- Base of a hand-set camera lift on a sewer crawler's deck. It houses the lift's gas spring and is the lift's lower stop.
- Datum: deck surface, middle plane, front axle; y runs rearward.
- Deck: ends at y 172.5; two M4 threads at y 166.5, 10.5 mm either side.
- A cover's head, 14 mm high, stands on the line from y −53 to −33.
- Lift plates lie against both sides, 29 mm apart. An M6 screw at y 113, height 9, enters 9 mm from each side; 400 N each.
- Gas spring: body 15 × 80, 4 mm rod, 209 N. Its front eye, 4 mm thick, hangs on a 4 mm pin at y −11, height 9.3.
- The rod pulls an arm's heel, 12 mm wide, which sweeps 28.5 mm round y 161, height 31.
- The arm's underside, 22 mm wide and 13 mm below that pivot's line, must rest here at 4° above level. From 50 to 18 mm before the pivot it flares down to 19 mm.
- A 4 mm cable rises from a gland in the cover's head at y −45, bends rearward over the head's rear end, and leaves upward into the arm at about y 130.
- Wet sewage; 150 a year.

Spring, cable and heel all need room inside a bar only 29 mm wide, so I mill it from aluminium 6061 and open most pockets downward, where the deck closes them. It is anodised black against sewage.

The spring's bay is 16 mm wide and 20 deep, 0.5 mm clear of the tube on each side, under a roof of at least 1.5 mm. The cable can't share it, so a 6 mm channel bends round the spring; it breaks out through the left side, where the lift plate covers it.

The top rises to a hump of radius 270, 28 mm high. The arm's flat underside meets it tangentially at 4°, on a broad curve instead of an edge. Behind it, a 13 mm slot lets the heel swing, and stepped wells clear the arm's underside.

The M6 threads run 10.5 mm to the middle tunnel, so the screws' 9 mm engage fully. The rear steps down to 14 mm for the M4 heads.

The model, in build123d:

```python
"""Spine."""

from math import cos, radians, sin, sqrt
from build123d import *

PITCH = {1.6: 0.35, 2: 0.4, 2.5: 0.45, 3: 0.5, 4: 0.7, 5: 0.8, 6: 1}  # ISO metric coarse
CLEAR = {1.6: 1.8, 2: 2.2, 2.5: 2.7, 3: 3.4, 4: 4.5, 6: 6.1}  # clearance drills
LEAD = 0.3  # lead-in of seats and shaft ends
PIN_FIT = 0.02  # holes for m6 dowels are reamed so much under
AXLE_PITCH = 67
BODY_END = 105.5
BODY_TOP = 41
PORT_Z = 13.5
COVER_T = 14.5
BLOCK_TOP, BLOCK_BACK, BLOCK_BEVEL = 41.5, 5.5, 3  # head of the front cover, between the lift plates
BODY_FRONT, BODY_REAR = AXLE_PITCH - BODY_END, AXLE_PITCH + BODY_END
NOSE_Y = BODY_FRONT - COVER_T
SPINE_HALF = 14.5
NOSE_BEVEL = (10, 11)
PIVOT_A, PIVOT_B = (113, 9), (161, 31)
SPINE_H, SPINE_BEVEL, HUMP_Y, HUMP_R = 21.5, 2, 6, 270
TUNNEL_W, TUNNEL_H, TUNNELS = 8, 18.5, ((-45.5, -25), (78, 123))  # for the cable at the nose, and for cable and spring rod between the link screws
CABLE_WAY_W, CABLE_WAY_H, CABLE_WAY_X, CABLE_WAY_Y = 6, 4.5, 12.5, (-29, -10, -5, 87, 104)  # round the gas spring; the left lift plate closes its side
WELL_W, WELL_END, WELL_TIERS = 22.4, 146, ((108, 15.5), (120, 12.5))  # the arm's cover dips in here: front end and floor of each tier
SPINE_SCREWS, SPINE_SCREW_SEAT, SPINE_STEP_Y = [(-10.5, 166.5), (10.5, 166.5)], 14, 162
STRUT_AT = (-11, 9.3)
STRUT_FORK_W = 5
STRUT_PIN = (4, 16)
STRUT_BAY, STRUT_BAY_Y, STRUT_FORK_H, STRUT_FORK_FRONT = (16, 20), (-1.5, 82), 14.5, -17.5
HEEL_SLOT_W, HEEL_SLOT_FRONT, HEEL_WINDOW = 13, 117, (146, 10, 10)  # the heel's pin is pressed in through the window: its place and diameter
LIFT_LOW = 4
ARM_H = 18
GUARD_T = 4
UP, DOWN = (0, 0, 1), (0, 0, -1)


def section(*corners):
    """Half section of a turned piece, as (diameter, z); a third number chamfers that corner."""
    with BuildSketch(Plane.XZ) as sketch:
        Polygon(*[(c[0] / 2, c[1]) for c in corners], align=None)
        for c in corners:
            if len(c) > 2:
                chamfer(sketch.vertices().sort_by_distance((c[0] / 2, c[1], 0))[0], c[2])
    return sketch.sketch


def hole(kind, at, way, d, depth, blind=False, pitch=0, mouth=0, mouth_deep=0, cone=0):
    """Cuts a hole from `at` along `way`: its mouth, a 90 degree cone, the hole proper, and the drill's point."""
    steps = [(0, 0)]
    if mouth_deep:
        steps += [(mouth, 0), (mouth, mouth_deep)]
    if cone:
        steps += [(cone, mouth_deep)] * (cone != mouth or not mouth_deep) + [(d, mouth_deep + (cone - d) / 2)]
    else:
        steps += [(d, mouth_deep)]
    steps += [(d, depth)]
    if blind and kind == "tap":
        core, end = round((d - pitch) * 20) / 20, depth + 2 * pitch
        steps += [(core, depth), (core, end), (0, end + 0.3 * core)]
    else:
        steps += [(0, depth + 0.3 * d * (blind and kind in ("drill", "ream")))]
    place = Plane(at, z_dir=way)
    revolve(place.location * section(*steps), Axis(at, way), mode=Mode.SUBTRACT)


def tapped(at, way, size, depth, blind=True, pitch=None, **mouth):
    hole("tap", at, way, size, depth, blind, pitch or PITCH[size], **mouth)


def drilled(at, way, d, depth, blind=False, **mouth):
    hole("drill", at, way, d, depth, blind, **mouth)


def reamed(at, way, d, depth, blind=False):
    hole("ream", at, way, d, depth, blind, cone=d + 2 * LEAD)


GUARD_UNDER = ARM_H / 2 + GUARD_T  # the arm's cover lies on the hump when the lift is down
SPINE_STEP = (BODY_FRONT + BLOCK_BACK + 0.5, PORT_Z + BLOCK_TOP - BODY_TOP + 0.1)  # clears the front cover's head
HUMP_Z = PIVOT_B[1] - (HUMP_R + GUARD_UNDER - (PIVOT_B[0] - HUMP_Y) * sin(radians(LIFT_LOW))) / cos(radians(LIFT_LOW))
CABLE_WAY = list(zip((0, CABLE_WAY_X, CABLE_WAY_X, CABLE_WAY_X, (TUNNEL_W - CABLE_WAY_W) / 2), CABLE_WAY_Y))
CABLE_WAY_PARTS = ((CABLE_WAY[:3], TUNNEL_H), (CABLE_WAY[2:], CABLE_WAY_H))  # the cable comes down to the deck in the first


def channel(width, height, *points):
    """Cuts a round-ended channel up from z = 0."""
    with BuildSketch() as sketch:
        for a, b in zip(points, points[1:]):
            SlotCenterPoint(((a[0] + b[0]) / 2, (a[1] + b[1]) / 2), b, width)
    extrude(sketch.sketch, height, dir=UP, mode=Mode.SUBTRACT)


nose, brow = (NOSE_Y + BLOCK_BEVEL, SPINE_STEP[1]), NOSE_Y + NOSE_BEVEL[0] + 1
crest = (brow, HUMP_Z + sqrt(HUMP_R ** 2 - (brow - HUMP_Y) ** 2))
tail = (HUMP_Y + sqrt(HUMP_R ** 2 - (SPINE_H - HUMP_Z) ** 2), SPINE_H)
with BuildPart() as spine:
    with BuildSketch(Plane.YZ) as side:
        with BuildLine():
            Polyline(crest, (nose[0], nose[1] + 0.5), nose, SPINE_STEP, (SPINE_STEP[0], 0), (BODY_REAR, 0), (BODY_REAR, SPINE_H), tail)
            RadiusArc(tail, crest, -HUMP_R)
        make_face()
        fillet(side.vertices().sort_by_distance((*tail, 0))[0], 60)
    extrude(amount=SPINE_HALF, both=True)
    chamfer([e for e in spine.edges() if abs(e.center().X) > SPINE_HALF - 0.01 and e.bounding_box().min.Z > SPINE_H - 0.01], SPINE_BEVEL)
    for front, rear in TUNNELS:
        channel(TUNNEL_W, TUNNEL_H, (0, front + TUNNEL_W / 2), (0, rear - TUNNEL_W / 2))
    for points, height in CABLE_WAY_PARTS:
        channel(CABLE_WAY_W, height, *points)
    with BuildSketch():
        with Locations((0, sum(STRUT_BAY_Y) / 2)):
            RectangleRounded(STRUT_BAY[0], STRUT_BAY_Y[1] - STRUT_BAY_Y[0], 3.2)
    extrude(amount=STRUT_BAY[1], mode=Mode.SUBTRACT)
    channel(STRUT_FORK_W, STRUT_FORK_H, (0, STRUT_FORK_FRONT + STRUT_FORK_W / 2), (0, STRUT_BAY_Y[0] + STRUT_FORK_W))
    channel(HEEL_SLOT_W, SPINE_H, (0, HEEL_SLOT_FRONT + HEEL_SLOT_W / 2), (0, BODY_REAR))
    with Locations((0, SPINE_STEP_Y, SPINE_SCREW_SEAT)):
        Box(2 * SPINE_HALF, BODY_REAR - SPINE_STEP_Y, SPINE_H, align=(Align.CENTER, Align.MIN, Align.MIN), mode=Mode.SUBTRACT)
    for front, floor in WELL_TIERS:
        with BuildSketch(Plane.XY.offset(floor)):
            with Locations((0, (front + WELL_END) / 2)):
                RectangleRounded(WELL_W, WELL_END - front, 3.2)
        extrude(amount=SPINE_H, mode=Mode.SUBTRACT)
    for s in (-1, 1):
        tapped((s * SPINE_HALF, *PIVOT_A), (-s, 0, 0), 6, SPINE_HALF - TUNNEL_W / 2, blind=False)
    for x, y in SPINE_SCREWS:
        drilled((x, y, SPINE_SCREW_SEAT), DOWN, CLEAR[4], SPINE_SCREW_SEAT)
    reamed((-SPINE_HALF, *STRUT_AT), (1, 0, 0), STRUT_PIN[0] - PIN_FIT, 2 * SPINE_HALF)
    drilled((-SPINE_HALF, *HEEL_WINDOW[:2]), (1, 0, 0), HEEL_WINDOW[2], 2 * SPINE_HALF)

result = spine.part
```
